On a cooking pot's outer wall, this bracket holds the left end of a swinging handle, seen from outside. Measure from the wall's face behind the pivot: there the wall is 293 mm in radius, 3.2 mm thick, and narrows upward by 2°. It has three 8.2 mm holes, square to its face: two 36 mm down and 30 mm to either side, and one 78 mm down. The handle's 14 mm pivot passes 40 mm out, on a level line that nears the wall by 14° toward the handle; a 26 mm collar on it starts 10.6 mm from the centre. The rim's flange is 44 mm up, and its edge hangs 24 mm out, down to 34 mm up. The pivot lifts with 446 N at worst, amid soot and heat. We need 2,000 a year, and 2,000 with the pivot line turned to the other hand.

Both hands can share one casting if the lug points straight out from the wall and only the eye is drilled askew, by 14° either way. One gravity die then makes all 4,000 a year in A356, opening square to the plate with 2° of draft.

The eye is 32 mm across with an 18 mm bore, which leaves 2 mm round the pivot for soot. The lug thins from 14 mm at its root, and its underside sweeps down into an 8 mm plate whose hollow back fits the wall. A rib, 18 mm high from the back, feeds the thick root from the plate's top edge, 34 mm up.

The lift presses the plate's top on the wall and pulls its tail away. Of three 8 mm rivets, the lowest takes 446 × 40 × 112 / (2 × 70² + 112²) = 89 N. Flat seats 20 mm across leave room for the riveting tool.

CAD program (CadQuery, mm):

```python
"""Bracket."""

from math import asin, cos, degrees, radians, sin, tan
import cadquery as cq

HEIGHT, BASE_D = 386, 690
SHEET = 3.2  # thickness of the pot's wall
HEEL_R = 29  # from the floor into the wall
SKIRT_R, SKIRT_LEAN = 220, 32  # the hollow flare is two arcs, each with its lean from upright at its foot
WAIST_R, WAIST_LEAN = 530, 15
NECK_LEAN = 2
BRACKET_Z = 336
BRACKET_ANGLE = 14  # round the pot, each way from the middle of a handle
PLATE = 8
BACK_FIT = 0.05  # drawn between the back and the neck
SHIELD = [(11, 42), (35, 3), (42, -51), (17, -99)]  # corners of one half, as cast
SHIELD_TOP = 34  # the feeder is sawn off here, behind the bead
SHIELD_R = 12
LOBE_X, LOBE_Y, LOBE_R = 31, -36, 21  # each lobe takes a rivet
TAIL_RIVET_Y = -78
LUG = 14  # thickness at its root
LUG_SLOPE = 12  # its top rises toward the rim
GUSSET_R, GUSSET_TURN = 20, 50  # its underside sweeps down into the plate
RIB_H = 18  # a rib feeds the lug's root from the plate's top edge, behind the bead
RIB = [(LUG / 2, 0), (17, 48)]  # corners of one half, as cast: it widens into the feeder, and so freezes late
EYE_OUT, EYE_D = 40, 32  # far enough out for the raised handle to stand upright, clear of the bead
EYE_BORE = 18  # loose, so that soot can't jam it; one casting is drilled right or left handed, on the pivots' line
EDGE_R, ROOT_R = 3.5, 3
DRAFT = 2
RIVET_HOLE = 8.2
GRIP = 10
WALL_HOLLOW = 0.1  # the flat inner head spans the curve of the wall
DIMPLE_Z = GRIP - SHEET - WALL_HOLLOW  # the outer head bears on the flat floor of a dimple in the plate
DIMPLE_D, DIMPLE_FLANK = 20, 2  # with room for the rivet snap


def polar(radius, angle):
    """A point or step in the plane, from its length and its angle in degrees."""
    return cq.Vector(radius * cos(radians(angle)), radius * sin(radians(angle)))


# the foot of the straight neck, up the outline from the centre of the heel
neck_foot = (
    cq.Vector(BASE_D / 2 - SHEET - HEEL_R, SHEET + HEEL_R)
    + polar(HEEL_R, SKIRT_LEAN)
    + polar(SKIRT_R, SKIRT_LEAN) - polar(SKIRT_R, WAIST_LEAN)
    + polar(WAIST_R, WAIST_LEAN) - polar(WAIST_R, NECK_LEAN)
)
NECK_R = neck_foot.x - (BRACKET_Z - neck_foot.y) * tan(radians(NECK_LEAN))

# in a bracket's coordinates x runs round the pot, y up the neck and z outward
UPRIGHT = cq.Vector(0, cos(radians(NECK_LEAN)), sin(radians(NECK_LEAN)))
POT_CENTRE = cq.Vector(0, NECK_R * sin(radians(NECK_LEAN)), -NECK_R * cos(radians(NECK_LEAN)) - SHEET)
POT_AXIS = (POT_CENTRE, POT_CENTRE + UPRIGHT)
LOBE_ANGLE = degrees(asin(LOBE_X / (NECK_R + GRIP)))


def neck_cone(grown):
    """The outside of the neck as a thick ring in a bracket's coordinates, grown outward by so much."""
    return (
        cq.Workplane("YZ")
        .moveTo(0, grown - NECK_R / 4)
        .rect(HEIGHT, NECK_R / 2)
        .revolve(360, *[(point.y, point.z) for point in POT_AXIS])
        .rotate(*POT_AXIS, 180)  # the ring's seam lies across the pot
    )


def joint(body, one, other, above):
    """The edges of a body along which its two parts meet, above a height."""

    def on_both(edge):
        middle = edge.positionAt(0.5)
        point = cq.Vertex.makeVertex(*middle.toTuple())
        return middle.z > above and all(point.distance(part.val()) < 1e-3 for part in (one, other))

    return body.edges().filter(on_both)


def bracket_front():
    """Shield, lug and feed rib as cast, drafted along z, before the back is hollowed."""
    rib = (
        cq.Workplane("XY", origin=(0, 0, -PLATE))
        .polyline(RIB + [(-x, y) for x, y in RIB[::-1]])
        .close()
        .extrude(PLATE + RIB_H, taper=DRAFT)
    )
    rib = rib.faces(">Z").edges().filter(lambda edge: edge.Length() > 2 * RIB[1][0]).fillet(EDGE_R)

    # drawn from the middle of the eye
    eye_start = polar(EYE_D / 2, LUG_SLOPE)
    gusset = polar(EYE_D / 2 + GUSSET_R, 180 - DRAFT)
    lug = (
        cq.Workplane("YZ", origin=(0, 0, EYE_OUT))
        .moveTo(eye_start.x, eye_start.y)
        .threePointArc(polar(EYE_D / 2, 90), polar(EYE_D / 2, 180 - DRAFT))
        .threePointArc(
            gusset + polar(GUSSET_R, -DRAFT - GUSSET_TURN / 2),
            gusset + polar(GUSSET_R, -DRAFT - GUSSET_TURN),
        )
        .polarLine(EYE_OUT, 270 - DRAFT - GUSSET_TURN)
        .lineTo(*(eye_start + polar(EYE_OUT, LUG_SLOPE - 90)).toTuple()[:2])
        .close()
        .extrude(LUG, both=True)
        .intersect(
            cq.Workplane("XY", origin=(0, 0, PLATE / 2))
            .rect(LUG, HEIGHT)
            .extrude(EYE_OUT + EYE_D, taper=DRAFT)
        )
    )
    lug = lug.faces("<X or >X").edges().filter(lambda edge: edge.Center().z > PLATE).fillet(EDGE_R)
    lug = joint(lug.union(rib), lug, rib, PLATE).fillet(ROOT_R)

    corners = SHIELD[::-1] + [(-x, y) for x, y in SHIELD]
    shield = (
        cq.Sketch()
        .polygon(corners + corners[:1])
        .push([cq.Location((LOBE_X, LOBE_Y, 0), (0, 0, 1), 180), cq.Location((-LOBE_X, LOBE_Y, 0))])
        .circle(LOBE_R)
        .clean()
        .reset()
        .vertices()
        .fillet(SHIELD_R)
        .reset()
    )
    front = (
        cq.Workplane("XY", origin=(0, 0, -PLATE))
        .placeSketch(shield)
        .extrude(3 * PLATE, taper=DRAFT)
        .intersect(neck_cone(PLATE))
        .faces(">Z")
        .edges()
        .fillet(EDGE_R)
    )
    return joint(front.union(lug), front, lug, PLATE - EDGE_R).fillet(ROOT_R)


feeder = cq.Workplane("XZ", origin=(0, SHIELD_TOP, 0)).rect(HEIGHT, HEIGHT).extrude(-HEIGHT)
bracket = bracket_front().cut(neck_cone(BACK_FIT)).cut(feeder)

# each rivet's hole and dimple
dimple = cq.Solid.makeCone(DIMPLE_D / 2, DIMPLE_D / 2 + DIMPLE_FLANK, DIMPLE_FLANK, cq.Vector(0, 0, DIMPLE_Z))
rivet = cq.Workplane("XY").circle(RIVET_HOLE / 2).extrude(GRIP, both=True).union(cq.Workplane(obj=dimple))
for angle, y in ((-LOBE_ANGLE, LOBE_Y), (LOBE_ANGLE, LOBE_Y), (0, TAIL_RIVET_Y)):
    bracket = bracket.cut(rivet.translate((0, y, 0)).rotate(*POT_AXIS, angle))

eye = cq.Vector(0, 0, EYE_OUT)
bore = (
    cq.Workplane("YZ", origin=(0, 0, EYE_OUT))
    .circle(EYE_BORE / 2)
    .extrude(LUG, both=True)
    .rotate(eye, eye + UPRIGHT, BRACKET_ANGLE)
)

result = bracket.cut(bore)
```
